A ball valve for vacuum needs 2,000 stems a year, which carry a lever's 20 N·m to a ball with a slot 8 mm wide whose floor is 31.5 mm above the ball's centre, the datum for all heights here. Going up, the stem meets a thrust bush of 16 mm bore from 40.2 to 43.7 in a 23.5 mm recess, a 16.3 mm bore from 44.7 to 48.2 for a 13 × 2 O-ring, packing and a 16 mm gland to 54.8, disc springs of 14.2 mm bore, an M14 × 1.5 nut from 57 to 66 that must be able to follow down by 1.2, a 3 mm lever with a hole 9 mm across flats that stand square to the slot's walls, and a 14 mm high lock nut. At the end stops 2.3 kN pushes sideways at 67.5 mm, and the stem must never come out.

The side load chooses the steel. At the thread root, 2.3 kN × 11.7 mm on a 12.2 mm core is about 150 MPa, and the O-ring groove may see 200 if the packing yields. Annealed 304 gives way near 205, so I use 17-4PH, turned from bar, with blade and flats milled afterwards.

A 23 mm collar under the bush means that the stem goes in from inside and cannot leave upward. The blade below it is 7.9 mm thick and ends at 32.2, clear of the slot's floor. The shank is 15.94 mm, with 0.06 play in the bush and 0.18 all round in the steel bore. A 13.2 mm groove squeezes the O-ring by 22%.

The shank ends at 53.5, so that springs and nut can follow the packing. For the same reason the flats, 8.9 across, start at 64.8, 1.2 below the lever. The tip ends at 83.5, just through the lock nut.

CAD program (build123d, mm):

```python
"""Stem. The origin is the ball's centre."""

from build123d import *

EDGE = 0.4  # break on turned edges
PLAY = 0.1  # off the width of blade and flats, and from the shank's top to the springs at their lowest
SLOT_W = 8
SLOT_FLOOR = 31.5
BLADE_GAP, BLADE_H = 0.7, 6
COLLAR_D = 23
COLLAR_T = 2
BUSH_L = 3.5
STEM_D, STEM_PLAY = 16, 0.06
LAND_H = 3.5
LEAD_H = 1
RING_GROOVE_D = 13.2
RING_GROOVE_W = 2.7
PACKING_T = 2
PACKINGS = 2
GLAND_T = 2.6
SPRING_H = 1.1
TAKE_UP = 1.2  # how far the stem nut can follow the packing
STEM_NUT_H = 9
TIP_D, TIP_AF, TIP_CHAMFER, STEM_TOP = 14, 9, 1, 83.5
STEM_FOOT = SLOT_FLOOR + BLADE_GAP
COLLAR_TOP = STEM_FOOT + BLADE_H + COLLAR_T
BUSH_TOP = COLLAR_TOP + BUSH_L
LAND_Z = BUSH_TOP + LEAD_H
BOX_FLOOR = LAND_Z + LAND_H
GLAND_Z = BOX_FLOOR + PACKINGS * PACKING_T
SPRING_Z = GLAND_Z + GLAND_T
SHANK_TOP = SPRING_Z - TAKE_UP - PLAY
STEM_NUT_Z = SPRING_Z + 2 * SPRING_H
LEVER_Z = STEM_NUT_Z + STEM_NUT_H
FLATS_END = LEVER_Z - TAKE_UP


def disc(d, z0, z1, bore=0):
    """A disc or ring about Z."""
    with BuildPart(mode=Mode.PRIVATE) as part:
        with BuildSketch(Plane.XY.offset(z0)):
            Circle(d / 2)
            if bore:
                Circle(bore / 2, mode=Mode.SUBTRACT)
        extrude(amount=z1 - z0)
    return part.part


def rims(part, *places):
    """The circular edges about Z at these (diameter, height)."""
    circles = part.edges().filter_by(GeomType.CIRCLE)
    return [e for e in circles for d, z in places if abs(2 * e.radius - d) + (e.arc_center - Vector(0, 0, z)).length < 1e-3]


with BuildPart() as stem:
    add(disc(COLLAR_D, STEM_FOOT, COLLAR_TOP))
    add(disc(STEM_D - STEM_PLAY, COLLAR_TOP, SHANK_TOP))
    add(disc(TIP_D, SHANK_TOP, STEM_TOP))
    add(disc(COLLAR_D, LAND_Z, LAND_Z + RING_GROOVE_W, RING_GROOVE_D), mode=Mode.SUBTRACT)
    chamfer(rims(stem, (STEM_D - STEM_PLAY, SHANK_TOP)), EDGE)
    chamfer(rims(stem, (TIP_D, STEM_TOP)), TIP_CHAMFER)
    # Blade for the ball's slot
    with BuildSketch(Plane.XY.offset(STEM_FOOT)):
        Rectangle(2 * COLLAR_D, 2 * COLLAR_D)
        Rectangle(SLOT_W - PLAY, 2 * COLLAR_D, mode=Mode.SUBTRACT)
    extrude(amount=BLADE_H, mode=Mode.SUBTRACT)
    # Flats for the lever
    with BuildSketch(Plane.XY.offset(FLATS_END)):
        Rectangle(COLLAR_D, COLLAR_D)
        Rectangle(COLLAR_D, TIP_AF - PLAY, mode=Mode.SUBTRACT)
    extrude(amount=STEM_TOP - FLATS_END, mode=Mode.SUBTRACT)

result = stem.part
```
